Two loose aluminium blocks with sample tubes stand on this heated part, the core of a dry bath. It warms them to 100 °C and later gives the heat to a stream of air.

The datum is the well's centre on the top face. The blocks cover 105 × 136 mm, inside a gasket with an opening of 107 × 138 mm. Two cartridge heaters, 10 × 100 mm and 150 W, enter from the right, 34 mm ahead of and behind the centre; a probe, 4 × 30 mm, enters from the left, 20 mm behind it. Two thermal switches with screws 24 mm apart sit 91 mm ahead. Four standoffs, 8.5 mm thick, stand 54 mm to each side, 94 mm ahead and 81 mm behind. The floor is 42 mm down with 3 mm of felt on it. Air enters near the front through eight slots in the floor, 4 mm wide at 12.4 mm pitch about the middle, 61 to 99 mm ahead and clear of the felt, and leaves at the rear, 87.5 mm behind. Spilled liquid must drain downward, and the part is earthed. Yearly quantity: 2,000.

It needs a flat top for contact and a large surface below for air. An extrusion in 6063 gives both in one section; I saw it to 188 mm, face the top and drill the rest.

The plate is 120 mm wide and 14 mm thick, which leaves 2 mm of metal above and below a 10 mm heater. The heater bores are reamed and run through at 9.8 mm, so a spent heater can be pushed out from the far side.

Sixteen fins, 24 mm high at 6.2 mm pitch, run front to rear with the air. They offer 2 × 24 × 188 × 16 = 0.14 m² and end 1 mm above the felt. Across they measure 94.8 mm, which fits between the standoffs.

A gutter 1.5 mm deep crosses the front of the well, with two 3.5 mm drains placed between fins. Tapped holes take the thermal switches, the earth screw, and the screws that keep heaters and probe in.

The model, in build123d:

```python
"""Tray. The top face is at z = 0, x points right and y to the rear; the well's centre is at y = 52."""

from math import radians, tan
from build123d import *

WELL_Y = 52
BLOCK, BLOCK_PLAY = (105, 68, 38), 1
WELL = BLOCK[0] + BLOCK_PLAY, 2 * BLOCK[1] + BLOCK_PLAY
TRAY_W = 120
TRAY_T = 14
TRAY_YS = (-49, 139)
FINS, FIN_PITCH, FIN_H, FIN_ROOT, FIN_TIP = 16, 6.2, 24, 1.8, 1.2
HEATER_D, HEATER_L, HEATER_YS = 10, 100, (WELL_Y - BLOCK[1] / 2, WELL_Y + BLOCK[1] / 2)
SENSOR_D = 4
SENSOR_L = 30
SENSOR_Y = HEATER_YS[1] - 14
HEATER_DEPTH, SENSOR_DEPTH = HEATER_L + 0.5, SENSOR_L + 0.5
KEEPERS = [(1, y + 8.3) for y in HEATER_YS] + [(-1, SENSOR_Y - 6)]  # side and y of the screws that keep heaters and sensor in
CUTOUT_XS = (-24, 14)
CUTOUT_Y = -39
CUTOUT_PITCH = 24
TRAY_EARTH = 40, -41
STANDOFFS, STANDOFF_HOLE = [(x, y) for x in (-54, 54) for y in (-42, 133)], 3.9
GUTTER, DRAIN_D = (WELL[0], 4, 1.5), 3.5  # a spill in the well runs off between the fins and out through the floor's slots
GUTTER_Y = WELL_Y - (WELL[1] + 1 - GUTTER[1]) / 2
DRAINS = [(s * FIN_PITCH, GUTTER_Y) for s in (-1, 1)]
DOWN = (Align.CENTER, Align.CENTER, Align.MAX)


def tray_section():
    """Corners of the extrusion in x and z, with the top face at z = 0."""
    points = [(TRAY_W / 2, -TRAY_T), (TRAY_W / 2, 0), (-TRAY_W / 2, 0), (-TRAY_W / 2, -TRAY_T)]
    for k in range(FINS):
        x = (k - (FINS - 1) / 2) * FIN_PITCH
        points += [(x - FIN_ROOT / 2, -TRAY_T), (x - FIN_TIP / 2, -TRAY_T - FIN_H), (x + FIN_TIP / 2, -TRAY_T - FIN_H), (x + FIN_ROOT / 2, -TRAY_T)]
    return points


CUTOUT_SCREWS = [(x + s * CUTOUT_PITCH / 2, CUTOUT_Y) for x in CUTOUT_XS for s in (-1, 1)]
TAP_DEPTH, TAP_RUNOUT = 7, 2.5


def drilled(d, depth):
    """A hole that ends in the drill's point, down from z = 0."""
    point = d / 2 / tan(radians(59))
    return Solid.revolve(Face(Wire.make_polygon([(0, 0, 0), (d / 2, 0, 0), (d / 2, 0, -depth), (0, 0, -depth - point)])), 360, Axis.Z)


def tapped(d, core, depth):
    return drilled(core, depth + TAP_RUNOUT).fuse(Solid.make_cylinder(d / 2, depth, Plane((0, 0, -depth))))


def side_face(side, y):
    """On a side of the tray, with z pointing out."""
    return Location((side * TRAY_W / 2, y, -TRAY_T / 2), (0, side * 90, 0))


with BuildPart() as tray:
    with BuildSketch(Plane.XZ.offset(-TRAY_YS[1])):
        Polygon(*tray_section(), align=None)
    extrude(amount=TRAY_YS[1] - TRAY_YS[0])
    with Locations(*STANDOFFS):
        Hole(STANDOFF_HOLE / 2)
    with BuildSketch():
        with Locations((0, GUTTER_Y)):
            SlotOverall(*GUTTER[:2])
    extrude(amount=-GUTTER[2], mode=Mode.SUBTRACT)
    with Locations(*DRAINS):
        Hole(DRAIN_D / 2)
    with Locations(*CUTOUT_SCREWS):
        add(tapped(3, 2.5, TAP_DEPTH), mode=Mode.SUBTRACT)
    with Locations(TRAY_EARTH):
        add(tapped(4, 3.3, TAP_DEPTH + 1), mode=Mode.SUBTRACT)
    with Locations(*[side_face(1, y) for y in HEATER_YS]):
        Cylinder(HEATER_D / 2, HEATER_DEPTH, align=DOWN, mode=Mode.SUBTRACT)  # reamed H7
        Cylinder(HEATER_D / 2 - 0.1, TRAY_W, align=DOWN, mode=Mode.SUBTRACT)  # open, to push a spent heater out
    with Locations(side_face(-1, SENSOR_Y)):
        add(drilled(SENSOR_D + 0.1, SENSOR_DEPTH), mode=Mode.SUBTRACT)
    with Locations(*[side_face(*k) for k in KEEPERS]):
        add(tapped(3, 2.5, TAP_DEPTH), mode=Mode.SUBTRACT)

result = tray.part
```
